In a drone's payload release, a steel ring or nylon sling pulls with 147 N across this sliding part, and a servo linkage with at least 64 N of pull must draw it out from under the load. Measured from the link's pivot on the part's axis, in the locked position, it runs in 4 mm H7 bores from −3.7 to 11.6 mm and from 20.1 to 23.8 mm, with the load between them; it then moves back 29.7 mm and must clear the gap yet stay in the first bore. The link turns on a shouldered M2 screw with 2.2 mm of thread, must sit more than 1 mm above the axis, and enters the first bore's pocket with the part. We need 1,500 a year, for dusty outdoor use with occasional grease.

Friction governs here. A dry steel ring on bare stainless, at about 0.45, would take 66 N alone, more than the linkage has. Electroless nickel-PTFE at about 0.2 brings that to 29 N and leaves 35 N for the bores. That is enough while they are greased: at about 0.1 they take under 25 N. Dry, at 0.2, they take 29 N at first and over 35 N once the pin has left the far bore and hangs from the first alone, so it must be greased again before it runs dry.

The coat needs a hard base under a steel ring, so the pin is turned from 420, hardened at the front and ground to 3.93 mm. With 10 µm of plating it is 3.95 mm, 0.05 under the bore.

It is 35.5 mm long: the tip reaches 32.9 mm from the pivot, so 6.9 mm stays in the first bore when open. A 10° taper, 1.5 mm long, leads it back into the far bore.

The tail has a flat 1.2 mm above the axis, 3.1 mm wide, which leaves over 0.5 mm beside the M2 thread. The screw ends inside the pin's outline and so passes into the bore.

The model, in CadQuery:

```python
"""Release pin. Along X, with the link's pivot at the origin."""

import cadquery as cq

PIN_BORE = 4
EDGE = 0.3
PIN_COAT = 0.01
PIN_PLAY = 0.05
PIN_D, PIN_L, PIN_TAIL, PIN_FLAT_L, PIN_THREAD = PIN_BORE - PIN_PLAY - 2 * PIN_COAT, 35.5, 2.6, 6.2, 2
TAPER_L, TAPER_ANGLE, TIP_R = 1.5, 10, 0.5  # a loaded pin sags 0.06 and climbs into the far bore on this slight taper
PIN_FLAT = 1.2  # above the axis, so that the link clears the pocket's floor

pin = (
    cq.Workplane("YZ", origin=(-PIN_TAIL, 0, 0))
    .circle(PIN_D / 2)
    .extrude(PIN_L - TAPER_L)
    .faces(">X")
    .workplane()
    .circle(PIN_D / 2)
    .extrude(TAPER_L, taper=TAPER_ANGLE)
)
pin = pin.faces(">X").edges().fillet(TIP_R)
pin = pin.faces("<X").edges().chamfer(EDGE)

flat = cq.Workplane("XY", origin=(-PIN_TAIL, 0, PIN_FLAT)).box(
    PIN_FLAT_L, PIN_D, PIN_D, centered=(False, True, False)
)
thread = cq.Workplane("XY").circle(PIN_THREAD / 2).extrude(PIN_D, both=True)

result = pin.cut(flat).cut(thread)
```
